The tail half of a drone's roof covers its parachute and must fly off when the parachute fires. 100 a year. Datum: y aft from the canopy's rear roof edge, z from the tops of the body's flanks, x from the centreline.
- Outer form: flush with the canopy, painted with it. The roof is 71 mm to each side at y 0 and 52 at the tail, y 220. Its crown falls from z 24 to z 11.
- Canopy lip: runs 5 mm under the lid's front, 1.8 mm below the outer surface. The canopy also runs on below the lid's sides to y 55, with its edge at z -4 and the same lip inside it up to y 46.
- Parachute: 90 wide, from y 8 to y 216. Its top falls from z 16 to z 6.
- Flanks: four ledges, with undersides at z -12, begin at (±55.3, 87) and (±50.3, 158). Each has room for a 10 mm wide catch. Above them the flanks' top edges lean inward, to x ±56.8 at y 87 and ±49.7 at y 158.
- It must stay on in flight and rain, and let go upward at 50 N or less, without tools or power. Once off, it must hang from the parachute's bag by a lanyard.

Screws or a latch could keep the parachute in, so the lid is held by spring tabs alone. Four tabs, 2 mm thick and 10 mm wide, hang from the roof. Each barb is 1.1 mm deep and overlaps its ledge by 0.8 mm. It slopes on both sides, so a push from below frees it. Over at least 16 mm of free length the bending strain is 1.5 x 2 x 0.8 / 16², less than 1%. I estimate a release at 40 N for the four, which must be tested.

The rear pair fits only with a notch in each flank. Without it the flanks' top edges reach 0.3 mm into these tabs at the middle and 0.9 mm at their aft corners. That presses the barbs off their ledges, and to leave they must bend by up to 2.0 mm, not 0.8. The flanks' designer is asked to cut the top 2 mm of both flanks back to x ±51.5 from y 152 to y 164, which is 0.4 mm clear of the barbs; the 40 N counts on that.

The shell is 1.6 mm thick. That leaves 0.2 mm above the canopy's lip, which catches the rain, and a seam of 0.2 mm at the front edge. Four ribs, 3 mm thick, stand on the flanks beside the tabs and set the lid's height.

Without a place to tie the lanyard, the lid would fall loose. So it has a lug under the crown at y 20, 8 mm long, 3 mm thick and 5 mm deep, with a 2 mm hole. There are 5.9 mm free above the parachute there, which leaves 0.9 mm below the lug.

It is sintered in PA12, which is tough enough for the tabs, then smoothed and painted together with the canopy so that the colours match.

The model, in FreeCAD:

```python
"""Parachute lid. The parachute throws it off upward; a lanyard, tied to the lug under the crown, keeps it on the bag.

Here the canopy's rear roof edge is at y -70 and the tops of the flanks are at z 138.
"""

import math
import FreeCAD as App
import Part
from FreeCAD import Vector

WALL = 1.6
TAIL_Y = 156
SKIN = [  # y, half width below, half width at the shoulder, shoulder height, crown height, shoulder radius
    (-215, 35, 33.5, 139, 145, 30), (-200, 44.5, 42.5, 138, 149, 20), (-184, 56, 54, 138, 153, 12), (-168, 68, 65, 138, 157, 10),
    (-152, 74, 70, 138, 159, 10), (-134, 75, 72, 138, 161, 12), (-110, 75, 72, 139, 162, 14), (-80, 75, 72, 139, 162, 14),
    (-45, 75, 70, 140, 161, 13), (0, 74, 66, 141, 159, 11), (50, 69, 62, 141, 156, 10), (100, 63, 57, 141, 153, 10), (150, 57, 52, 141, 149, 10)]
SKIN_FOOT = 10
DRAFT = 0.8
HATCH_Y = -70
HATCH_Z = 134
HATCH_CORNER = 6
SEAM = 0.2
SNAPS = [(55, 17), (50, 88)]
SNAP_T = 2
SNAP_W = 10
SNAP_BARB = 1.1
KEEPER_Z = 126
SNAP_ROOT = 141
FLANK_TOP = 138
LUG_Y, LUG_Z = -50, 154.7  # middle and lower end of the lanyard's lug
LUG_T, LUG_L = 3, 8
LUG_HOLE, LUG_HOLE_Z = 2, 157.2
PACK_W = 170
SIDES = (1, -1)


def block(x, y, z):
    """A box; each size is a range, or a width about zero."""
    spans = [sorted(s) if isinstance(s, (tuple, list)) else (-s / 2, s / 2) for s in (x, y, z)]
    return Part.makeBox(*(b - a for a, b in spans), Vector(*(a for a, b in spans)))


def skin(depth):
    """The upper body's outer form, or the surface that lies so deep inside it."""
    sections = []
    for k, (y, low, high, shoulder, crown, radius) in enumerate(SKIN):
        before, after = SKIN[max(k - 1, 0)], SKIN[min(k + 1, len(SKIN) - 1)]
        side = depth * math.hypot(1, (after[1] - before[1]) / (after[0] - before[0])) if k else depth / 2
        lean = DRAFT if k == 0 else 0
        top, foot = Vector(high - side, 0, shoulder - depth), Vector(low - side, 0, SKIN_FOOT - depth)
        apex = Vector(0, 0, crown - depth)
        r = radius - depth

        # the crown's arc
        rise = apex.z - top.z
        crown_r = (top.x ** 2 + rise ** 2) / (2 * rise)
        centre = apex - Vector(0, 0, crown_r)

        # the shoulder's arc, tangent to the flank and to the crown
        up = (top - foot).normalize()
        inward = Vector(-up.z, 0, up.x)
        start = foot + inward * r - centre
        along = start.dot(up)
        t = math.sqrt(along ** 2 - start.dot(start) + (crown_r - r) ** 2) - along
        outward = (start + up * t).normalize()
        flank_end = foot + up * t
        crown_end = centre + outward * crown_r
        middle = flank_end + inward * r + (outward - inward).normalize() * r

        place = App.Placement(Vector(0, y + depth * (k in (0, len(SKIN) - 1)), 0), App.Rotation(Vector(1, 0, 0), -lean))
        right = [place.multVec(p) for p in (foot, flank_end, middle, crown_end)]
        left = [Vector(-p.x, p.y, p.z) for p in right]
        sections.append(Part.Wire([
            Part.LineSegment(left[1], left[0]).toShape(),
            Part.LineSegment(left[0], right[0]).toShape(),
            Part.LineSegment(right[0], right[1]).toShape(),
            Part.Arc(right[1], right[2], right[3]).toShape(),
            Part.Arc(right[3], place.multVec(apex), left[3]).toShape(),
            Part.Arc(left[3], left[2], left[1]).toShape()]))
    return Part.makeLoft(sections, True, False, False, 8)


def snap_tabs():
    """They hang from the parachute's lid; the barbs are sloped on both sides, so that the ejector pushes them free."""
    tabs = []
    for side in SIDES:
        for x, y in SNAPS:
            section = [(x, SNAP_ROOT + 12), (x, KEEPER_Z + 0.25), (x + SNAP_BARB, KEEPER_Z - 0.7), (x + SNAP_BARB, KEEPER_Z - 1.2), (x, KEEPER_Z - 4.5),
                       (x - SNAP_T, KEEPER_Z - 4.5), (x - SNAP_T, SNAP_ROOT + 12)]
            points = [Vector(side * u, y - SNAP_W / 2, z) for u, z in section]
            tabs.append(Part.Face(Part.makePolygon(points + points[:1])).extrude(Vector(0, SNAP_W, 0)))
    return tabs


front, low, tail, sky = HATCH_Y + SEAM, HATCH_Z + SEAM, TAIL_Y + 4, 200
tabs = snap_tabs()

# ribs that stand on the flanks
ribs = [block((side * x, side * PACK_W / 2), (y + SNAP_W, y + SNAP_W + 3), (FLANK_TOP, sky)) for side in SIDES for x, y in SNAPS]
lug = block(LUG_T, (LUG_Y - LUG_L / 2, LUG_Y + LUG_L / 2), (LUG_Z, sky))  # the lanyard's lug
hollow = skin(WALL).cut(tabs + ribs + [lug])

hatch = block(2 * PACK_W, (front, tail), (low, sky))
corner = [e for e in hatch.Edges if abs(e.CenterOfMass.y - front) < 0.01 and abs(e.CenterOfMass.z - low) < 0.01]
hatch = hatch.makeFillet(HATCH_CORNER - SEAM, corner)
hatch = hatch.fuse(tabs).removeSplitter()

lid = skin(0).cut(hollow).common(hatch)
lid = lid.cut(Part.makeCylinder(LUG_HOLE / 2, 2 * LUG_T, Vector(-LUG_T, LUG_Y, LUG_HOLE_Z), Vector(1, 0, 0)))

result = lid.removeSplitter()
Part.show(result)
```
